When a robot's upper door is open, people can look over the compartment into the electronics of its head. We want that view closed off.

The screen stands on a flat plate; heights are from its top face and radii from the robot's upright axis. The visible opening reaches 168 mm to each side of the middle. It ends 37 mm above the plate, under a brow whose inside is at radius 187 mm there; toward the sides the brow comes down to 14 mm. A camera hangs behind it, its underside at 50 mm. The domed door passes in front, its inside closing in to radius 186 mm at 33 mm, its top edge. Behind, two ribs on the plate reach out to radius 175.5 mm. On one side the door's drive crosses radius 178 mm at 47° from the front.

Nothing loads it but a wiping cloth. It should be black and unobtrusive. We build 200 robots a year.

This is a screen against looks and fingers, so a plain curved strip standing on the plate will do. I cut it from black 3 mm ABS sheet and roll it hot round a form; the colour is in the sheet, and no mould is needed.

The space between ribs and door is about 10 mm deep. An inner radius of 178 mm clears the ribs by 2.5 mm. The outer face, at 181 mm, stays about 5 mm inside the door where the dome comes closest.

The height is 44 mm: 7 mm above the top of the visible opening, where the strip stands 6 mm behind the brow, and 6 mm under the camera. The strip reaches 46° on the drive's side, ending just before the drive, and 70° on the other.

An end at 46° lies 130 mm from the middle and the opening's 168 mm, which leaves a gap 38 mm wide and up to 27 mm high. On the drive's side the motor stands behind the gap and blocks the view. On the other side one would still see into the head, so the strip runs on to 70° there, which brings its end 170 mm from the middle. It passes 13 mm behind a sensor of the door, whose lead now crosses the strip's line at 64°. I ask the harness's designer to take that lead round the strip's end instead, at about 75°, which makes it some 15 mm longer.

With no load to carry, it needs no feet or screws. Its lower edge, 3 mm wide and about 360 mm long, is bonded to the plate, and the curve keeps it upright.

CAD program (CadQuery, mm):

```python
"""Fascia."""

import math

import cadquery as cq

WALL = 3  # thickness of the sheet
FASCIA_R, FASCIA_ENDS, FASCIA_H = 178, (-46, 70), 44  # the ends' angles from the front toward +x; the door's drive is at -x


def rim_point(radius, angle):
    """A point on a rim, its angle taken from the front toward +x."""
    a = math.radians(angle)
    return radius * math.sin(a), -radius * math.cos(a)


inner, outer = FASCIA_R, FASCIA_R + WALL
start, end = FASCIA_ENDS
middle = (start + end) / 2

result = (
    cq.Workplane("XY")
    .moveTo(*rim_point(inner, start))
    .threePointArc(rim_point(inner, middle), rim_point(inner, end))
    .lineTo(*rim_point(outer, end))
    .threePointArc(rim_point(outer, middle), rim_point(outer, start))
    .close()
    .extrude(FASCIA_H)
)
```
